This is the shelf that a drone's two batteries are strapped to. Each battery is 91 × 206 × 61 mm and weighs 2.46 kg; they lie side by side along y, centred at x ±47.5 mm, and together press down with 160 N in a full-thrust climb. They lie on four rubber pads, 80 × 24 mm and 1 mm thick, centred at x ±47.5 and y ±82 mm. Two straps, 20 mm wide, go round each battery at y ±55. The shelf rests on six M3 posts at (±107, ±23) and (0, ±108), and has to go in and out through a round hatch of 296 mm. On the −y side the lid's latch box, 36 mm wide, juts into that opening as far as y −118; on the +y side two battery sockets stand at the shelf's level, from y 122 to 138. Six upright braces, 5 mm thick, stand at 60° steps from the x axis and rise through the shelf's level from 124 mm radius outward. Each also has a tab from 106 to 115 mm radius that ends level with the posts, and the shelf rests on these six as well. Thirty are needed yearly.

The hatch, the latch box, the sockets and the braces shape the outline. A 286 mm disc has 5 mm all round in the hatch itself, but would hit the latch box. Cutting it to 232 mm square leaves its straight sides at 116 mm, which pass the latch box with 2 mm and the sockets with 6 mm, and are clear of the two braces on the x axis. The other four braces would still meet it, so an 8 mm notch is open to the edge at each, with 1.5 mm either side of the brace.

I rout it from 2 mm phenolic laminate: flat, light, and an insulator under the batteries.

Straps pass through six slots of 30 × 8 mm, at x 0 and ±95. The middle pair serves both batteries, as their straps share the 4 mm gap between them. Eight long slots, 116 × 8 mm, lighten the sheet between the pads; the narrowest webs, beside the middle strap slots, are 7 mm.

Six 3.4 mm holes take the post screws, so the whole shelf lifts out for work on the electronics.

The model, in CadQuery:

```python
"""Deck."""

import cadquery as cq

CLEAR = {2: 2.4, 3: 3.4, 4: 4.5}  # clearance holes, ISO 273 medium
ARM_COUNT = 6
RING_R = (95, 121)
DECK_T = 2
DECK_D = 286
DECK_W = 232
DECK_SCREWS = [(107, 23), (107, -23), (-107, 23), (-107, -23), (0, 108), (0, -108)]
DECK_SLOT_W, DECK_SLOTS = 8, (20, 4, 116)  # pitch, count a side, length
PACK = (91, 206, 61)
PACK_GAP = 4
STRAP_W = 20
STRAP_Y = 55
PACK_X = (PACK[0] + PACK_GAP) / 2

pitch, count, length = DECK_SLOTS
deck = (
    cq.Workplane("XY")
    .circle(DECK_D / 2)
    .extrude(DECK_T)
    .intersect(cq.Workplane("XY").rect(DECK_W, DECK_W).extrude(DECK_T))
    .polarArray(RING_R[1] + 17, 0, 360, ARM_COUNT)
    .slot2D(40, DECK_SLOT_W)
    .cutBlind(DECK_T)
    .pushPoints([(side * pitch * (k + 0.75), 0) for side in (-1, 1) for k in range(count)])
    .slot2D(length, DECK_SLOT_W, 90)
    .cutBlind(DECK_T)
    .rarray(2 * PACK_X, 2 * STRAP_Y, 3, 2)
    .slot2D(STRAP_W + 10, DECK_SLOT_W, 90)
    .cutBlind(DECK_T)
    .pushPoints(DECK_SCREWS)
    .circle(CLEAR[3] / 2)
    .cutBlind(DECK_T)
)

result = deck
```
